We want the outer skin for one side of a pool robot, which also latches its two halves together. Origin: robot centre, ground; X outward.

- The upper half has two ears with 4 mm holes, tops at Z84, at (131, ±42). They take 3.5 x 13 mm thread-forming screws from below.
- It also has two bosses for 2.9 mm screws at (52, ±62), tops at Z218.5; the top panel's bosses come down on them to Z221.
- The top panel ends at X57.6. So do the handles above Z214, but below it they widen to X65 at Z191; the flaps under them go on to X83 at Z125.
- Wheels of 62 mm radius turn about Y±146, Z62, from X133 outward. Tubes and hubs inboard of them reach 56 mm radius.
- The lower half has a ledge at the middle, 40 mm wide, 3 mm thick, its outer edge at X141 and its underside at Z52.

When the full robot is lifted, the ledge pulls down with about 55 N. A hand should open the latch with some 15 N, without tools. The space behind must flood and drain. White, in sun and chlorine. 100,000 a year.

The skin and the latch are one piece, which saves a spring and a pin. ASA keeps its colour in the sun and is springy enough. It is injection moulded with a 2.5 mm wall.

Two slits in the lower edge, 62 mm apart, free a tongue whose barb hooks 1.5 mm under the ledge. The tongue is thinned to 1.7 mm from inside, for a hand force of about 15 N. The slits leave it 60.8 mm wide. The 55 N pull acts 2.4 mm off its middle, so it both bends and stretches it: 55 x 2.4 / (60.8 x 1.7² / 6) + 55 / (60.8 x 1.7) = 4.5 + 0.5 = 5.0 MPa. A ramp of 18° below the barb leads it over the ledge.

Arches of 77 mm radius at X128 clear the wheels by at least 15 mm. Eighteen slots, 1.2 x 8.5 mm, let water and air through.

Two bosses stand on the ears, and two 2.5 mm tabs lie between the upper bosses, so the top panel's screws hold the cover too. All the screw holes are upright, so side pins form them.

CAD program (FreeCAD, mm):

```python
"""Side cover."""

import math
import FreeCAD as App
import Part
from FreeCAD import Vector

WALL = 2.5  # of the cover
DRAFT = 1
SLIGHT = 0.6  # draft of the ledge that the barb hooks under
FILLET, ROOT = WALL / 2, 0.75  # inside corners: between two walls, and at the foot of a rib, lip or boss
LARGE_PILOT = 2.7
SMALL_CLEAR = 3.4
AXLE_Y = 146
AXLE_Z = 62
TUBE_X = 120
JET_Z = 122
SEAT_Z = 76
CATCH_Z = 52
CATCH_X = 141
CATCH_W = 40
CATCH_BITE = 1.5
CATCH_PLAY = 0.4
CATCH_RAMP = 18
LEDGE_T = 3
FILTER_H = 5
FLANK = [[(145, 0, 137), (146, 46, 135), (149, 88, 125)],
         [(113, 0, 159), (114, 70, 155), (118, 127, 144)],
         [(91, 0, 181), (92, 78, 171), (98, 137, 148)],
         [(87, 0, 206), (84, 80, 199), (75, 133, 193)],
         [(74, 0, 235), (73, 90, 221), (73, 112, 208)]]
ROOF = [(60, 0, 239), (60, 70, 232), (61, 114, 215)]
END = [ROOF[-1], (62, 149, 203), (85, 160, 171), (87, 170, 134), (94, 166, 90)]
UNDER = [(230, 0, -10), (200, 150, 0), END[-1]]
BAND_CROWN = 0.1  # how far the band round the flank bulges
BELLY = [(107, 171), (123.5, 150), (130, 136), (136.5, 120), (142, 94), (143.5, 72), (143, 30)]  # (x, z) of the lower face
SEAM_X = 58
SEAM = [(SEAM_X, 245), (SEAM_X, 214), (61, 203), (65.5, 191), (72, 175), (77, 158), (81, 140), (84.5, 121)]  # (x, z)
HEM = [(126, 116), (126, 76), (139, 49), (139, 43), (151, 42)]  # (x, z) of the edge below the seam
ARCH_X, ARCH_R, ARCH_SLOPE, ARCH_TOE_Y, ARCH_TOE_Z = 128, 77, 0.72, 29, 70
SLOTS, SLOT_W, SLOT_L, SLOT_ARC, SLOT_Z, SLOT_STEP = 9, 1.2, 8.5, 440, 157.7, 1.44  # to each side; the step in degrees
TONGUE_Y, TONGUE_Z = 31, 74
TONGUE_T = 1.7  # thinned from inside, so that about 15 N at the hem frees it
HOOD_Z = SEAT_Z + FILTER_H
EAR_X = 131
EAR_Y = 42
EAR_T = 3
PANEL_SCREW = (52, 62)
TAB_Z = 218.5
TAB_T = 2.5
ON_YZ = App.Rotation(Vector(1, 1, 1), 120)  # turns x to y, y to z and z to x


def lean(height, draft=DRAFT):
    return abs(height) * math.tan(math.radians(draft))


def polar(r, angle):
    return r * math.cos(math.radians(angle)), r * math.sin(math.radians(angle))


def placed(shape, placement):
    return shape.transformed(placement.toMatrix())


def pilot(d, x, y, z0, z1):
    """The drafted hole for a thread-forming screw that enters at z0: d across at half its depth."""
    less = lean(z1 - z0, 0.55)
    return Part.makeCone((d + less) / 2, (d - less) / 2, z1 - z0, Vector(x, y, z0))


def oblong(x, y, r, z):
    if not r:
        return Part.makePolygon([Vector(-x, -y, z), Vector(x, -y, z), Vector(x, y, z), Vector(-x, y, z), Vector(-x, -y, z)])
    arcs = [[Vector(sx * (x - r), sy * (y - r), z) + Vector(*polar(r, start + turn)) for turn in (0, 45, 90)]
            for sx, sy, start in ((-1, -1, 180), (1, -1, 270), (1, 1, 0), (-1, 1, 90))]
    edges = []
    for arc, following in zip(arcs, arcs[1:] + arcs[:1]):
        edges += [Part.Arc(*arc).toShape(), Part.makeLine(arc[2], following[0])]
    return Part.Wire(edges)


def block(x, y, z0, z1, r=0, draft=DRAFT):
    """A drafted block that reaches x and y to each side at z0, narrower toward z1."""
    less = lean(z1 - z0, draft)
    return Part.makeLoft([oblong(x, y, r, z0), oblong(x - less, y - less, r and max(r - less, 0.2), z1)], True, True)


def prism(points, y):
    """A polygon of (x, z) points that reaches y to each side."""
    corners = [Vector(px, -y, pz) for px, pz in points]
    return Part.Face(Part.makePolygon(corners + corners[:1])).extrude(Vector(0, 2 * y, 0))


def halfway(edge):
    return edge.valueAt(edge.getParameterByLength(edge.Length / 2))


def creases(shape, where):
    """The edges at which two faces meet in a sharp inside corner; where picks among them by their middles."""
    found = []
    for edge in shape.Edges:
        if edge.Length <= 0.01:
            continue
        middle = halfway(edge)
        if not where(middle):
            continue
        sides = shape.ancestorsOfType(edge, Part.Face)
        if len(sides) != 2:
            continue
        a, b = [face.normalAt(*face.Surface.parameter(middle)) for face in sides]
        # beside an inside corner, square to its bisector, there is material
        if a.cross(b).Length > 0.2 and shape.isInside(middle + (a - b) * 0.03, 1e-6, False):
            found.append(edge)
    return found


def both_ways(half):
    return [(x, -y, z) for x, y, z in half[:0:-1]] + list(half)


def cover_nets():
    """Pole nets of a side cover: the hollow flank, the crowned band round it, and the rim that turns inward."""
    flank = [both_ways(row) for row in FLANK]
    flip = lambda row: [(x, -y, z) for x, y, z in row]
    side = [row[-1] for row in flank[::-1]]
    nets = [flank]
    for crease, edge in ((flank[-1], both_ways(ROOF)), (side, END), (flip(side), flip(END)), (flank[0], both_ways(UNDER))):
        middle = [tuple(e + (c - e) * (0.5 + k * BAND_CROWN) for c, e, k in zip(a, b, (1, -1, -1))) for a, b in zip(crease, edge)]
        back = [(SEAM_X - 12, y * (1 + (x - SEAM_X + 12) / 2500), z + (z - 140) * (x - SEAM_X + 12) / 1500) for x, y, z in edge]
        nets += [[crease, middle, edge], [edge, back]]
    return nets


def sunk(nets, depth):
    """The same nets with every pole moved inward, square to the faces that meet in it."""
    normals = {}
    for net in nets:
        pole = lambda i, j: Vector(*net[min(max(i, 0), len(net) - 1)][min(max(j, 0), 4)])
        found = {}
        for i in range(len(net)):
            for j in range(5):
                found[i, j] = (pole(i + 1, j) - pole(i - 1, j)).cross(pole(i, j + 1) - pole(i, j - 1)).normalize()
        way = math.copysign(1, found[1, 2].dot(Vector(20, 0, 140) - pole(1, 2)))
        for (i, j), normal in found.items():
            normals.setdefault(net[i][j], []).append(normal * way)
    moved = {}
    for point, among in normals.items():
        step = Vector()
        for _ in range(8):
            change = Vector()
            for n in among:
                change = change + n * ((depth - step.dot(n)) / len(among))
            step = step + change
        moved[point] = Vector(*point) + (step if point[0] > SEAM_X else Vector(0, step.y, step.z))
    return [[[moved[p] for p in row] for row in net] for net in nets]


def inset(points, depth):
    """A run of plane points moved to its left."""
    ways = [(Vector(*b) - Vector(*a)).normalize() for a, b in zip(points, points[1:])]
    lefts = [Vector(-w.y, w.x, 0) for w in [ways[0], *ways, ways[-1]]]
    moved = [Vector(*p) + (a + b) * (depth / (1 + a.dot(b))) for p, a, b in zip(points, lefts, lefts[1:])]
    return [(p.x, p.y) for p in moved]


def wheel_arch(depth, side):
    """What the cover leaves free round a cross tube: a cone that turns inward at its toe."""
    wires = []
    axle, toe = Vector(AXLE_Y, AXLE_Z, 0), Vector(ARCH_TOE_Y, ARCH_TOE_Z, 0)
    for x in (ARCH_X - 32, ARCH_X + 22):
        r = ARCH_R + ARCH_SLOPE * (x - ARCH_X) + depth * math.hypot(1, ARCH_SLOPE)
        small = (toe - axle).Length - r
        meet = axle + (toe - axle).normalize() * r
        top, low = axle + Vector(r, 0, 0), toe + Vector(*polar(small, -85))
        at = lambda p: Vector(x, side * p.x, p.y)
        rest = Part.makePolygon([at(low), at(Vector(low.x, -20, 0)), at(Vector(top.x, -20, 0)), at(top)])
        wires.append(Part.Wire([Part.Arc(at(top), at(axle + Vector(0, r, 0)), at(meet)).toShape(),
                                Part.Arc(at(meet), at(toe + Vector(*polar(small, -45))), at(low)).toShape(),
                                *rest.Edges]))
    return Part.makeLoft(wires, True, True)


def bezier_face(net):
    surface = Part.BezierSurface()
    surface.increase(len(net) - 1, len(net[0]) - 1)
    for i, row in enumerate(net, 1):
        for j, pole in enumerate(row, 1):
            surface.setPole(i, j, pole)
    return surface.toShape()


def bezier_edge(poles):
    curve = Part.BezierCurve()
    curve.setPoles(poles)
    return curve.toShape()


def cover_body(depth):
    """The side cover as a solid, that far under its outer face."""
    nets = sunk(cover_nets(), depth)
    faces = [bezier_face(net) for net in nets]
    roof, end, far_end, under = [net[1] for net in nets[2::2]]
    faces.append(Part.Face(Part.Wire([bezier_edge(poles) for poles in (roof, end, under[::-1], far_end[::-1])])))
    skin = Part.Compound(faces)
    skin.sewShape()
    body = Part.Solid(skin.Shells[0])
    if not body.isValid():
        body.fix(1e-7, 1e-7, 1e-3)
    belly = [Vector(x, -200, z) for x, z in inset(BELLY, -depth)]
    beyond = [belly[-1], belly[-1] - Vector(0, 0, 80), Vector(300, -200, -50), Vector(300, -200, belly[0].z), belly[0]]
    curve = Part.BSplineCurve()
    curve.interpolate(belly)
    outside = Part.Face(Part.Wire([curve.toShape(), *Part.makePolygon(beyond).Edges]))
    return body.cut([outside.extrude(Vector(0, 400, 0)), wheel_arch(depth, 1), wheel_arch(depth, -1)])


def inboard():
    """All that lies inboard of the right cover's edge, and below it."""
    seam = [Vector(x, -250, z) for x, z in SEAM]
    hem = [Vector(x, -250, z) for x, z in HEM]
    rest = [seam[-1], *hem, Vector(300, -250, 30), Vector(300, -250, -60), Vector(0, -250, -60), Vector(0, -250, 300), Vector(seam[0].x, -250, 300), seam[1]]
    curve = Part.BSplineCurve()
    curve.interpolate(Points=seam[1:], InitialTangent=Vector(0.1, 0, -1), FinalTangent=Vector(0.16, 0, -1))
    return Part.Face(Part.Wire([curve.toShape(), *Part.makePolygon(rest).Edges])).extrude(Vector(0, 500, 0))


def cover_slots():
    """The vents, fanned along an arc above the crease, and the two slits that free the catch."""
    vents = [placed(block(SLOT_W / 2 + 0.1, SLOT_L / 2, 131, 101, draft=0.3),
                    App.Placement(Vector(0, 0, SLOT_Z - SLOT_ARC), App.Rotation(Vector(1, 0, 0), side * k * SLOT_STEP))
                    * App.Placement(Vector(0, 0, SLOT_ARC), ON_YZ))
             for side in (-1, 1) for k in range(1, SLOTS + 1)]
    slits = [placed(block(SLOT_W / 2, 20, CATCH_X + 8, CATCH_X - 2, draft=0.3),
                    App.Placement(Vector(0, side * TONGUE_Y, TONGUE_Z - 20), ON_YZ)) for side in (-1, 1)]
    return vents + slits


def cover_pins():
    """Screw holes of the cover, all upright: through its tabs, and in its lower bosses, which are cored out next to the wall."""
    top = [Part.makeCylinder((SMALL_CLEAR + 0.4) / 2, 6, Vector(PANEL_SCREW[0], y * PANEL_SCREW[1], TAB_Z - 1)) for y in (-1, 1)]
    foot = HOOD_Z + EAR_T
    low = [pilot(LARGE_PILOT, EAR_X, y * EAR_Y, foot - 1, foot + 11.5) for y in (-1, 1)]
    low += [block(2, 1.5, foot - 1, foot + 11, r=1).translated(Vector(EAR_X + 5, y * EAR_Y, 0)) for y in (-1, 1)]
    return top + low


def make_side_cover():
    foot = HOOD_Z + EAR_T
    cover = cover_body(0).cut(cover_body(WALL)).cut(inboard())
    arches = creases(cover, lambda middle: abs(middle.y) > TONGUE_Y and middle.x > ARCH_X - 20)
    cover = cover.makeFillet(FILLET, [edge for edge in arches if edge.Length > 3 * WALL or halfway(edge).z > JET_Z])  # inside the wheel arches
    core = cover_body(WALL / 2)
    for side in (-1, 1):  # tabs under the top panel's screws and bosses on the upper housing's ears
        tab = placed(block(6.5, TAB_T / 2 + lean(70 - PANEL_SCREW[0], 0.5), 74, PANEL_SCREW[0] - 5, draft=0.5),
                     App.Placement(Vector(0, side * PANEL_SCREW[1], TAB_Z + TAB_T / 2), ON_YZ))
        boss = placed(block(3.2, 6.58, CATCH_X + 6, EAR_X - 3.5, r=0.5, draft=0.5),
                      App.Placement(Vector(0, side * EAR_Y, foot + 6.5), ON_YZ))
        cover = cover.fuse(tab.common(core).Solids + boss.common(core).Solids)
    cover = cover.makeFillet(ROOT, creases(cover, lambda middle: abs(abs(middle.y) - EAR_Y) < 4 and foot - 1 < middle.z < foot + 14))
    cover = cover.makeFillet(ROOT, creases(cover, lambda middle: abs(abs(middle.y) - PANEL_SCREW[1]) < 5 and abs(middle.z - TAB_Z - TAB_T) < 0.5))
    tip, top = CATCH_X - CATCH_BITE, CATCH_Z + lean(CATCH_X - TUBE_X, SLIGHT) - CATCH_PLAY
    ramp = lambda z: (tip + lean(top - 1.2 - z, CATCH_RAMP), z)
    # barb of the catch
    barb = prism([(tip + 3, top + 0.04), (tip, top), ramp(top - 1.2), ramp(top - 7), (tip + 3, top - 7)], CATCH_W / 2 - 2)
    cover = cover.fuse(barb)
    thin, low = CATCH_X + WALL - TONGUE_T, CATCH_Z + LEDGE_T
    reliefs = [[ramp(top - 3), ramp(top - 12), (tip, top - 12), (tip, top - 3)], [(tip, low - 2), (thin, low + 2), (thin, TONGUE_Z - 1), (tip, TONGUE_Z + 4)]]
    cover = cover.cut([prism(relief, TONGUE_Y) for relief in reliefs]).removeSplitter()  # lead-in of the hem, and the tongue's thin part
    return cover.cut(cover_slots() + cover_pins())


result = make_side_cover()
Part.show(result)
```
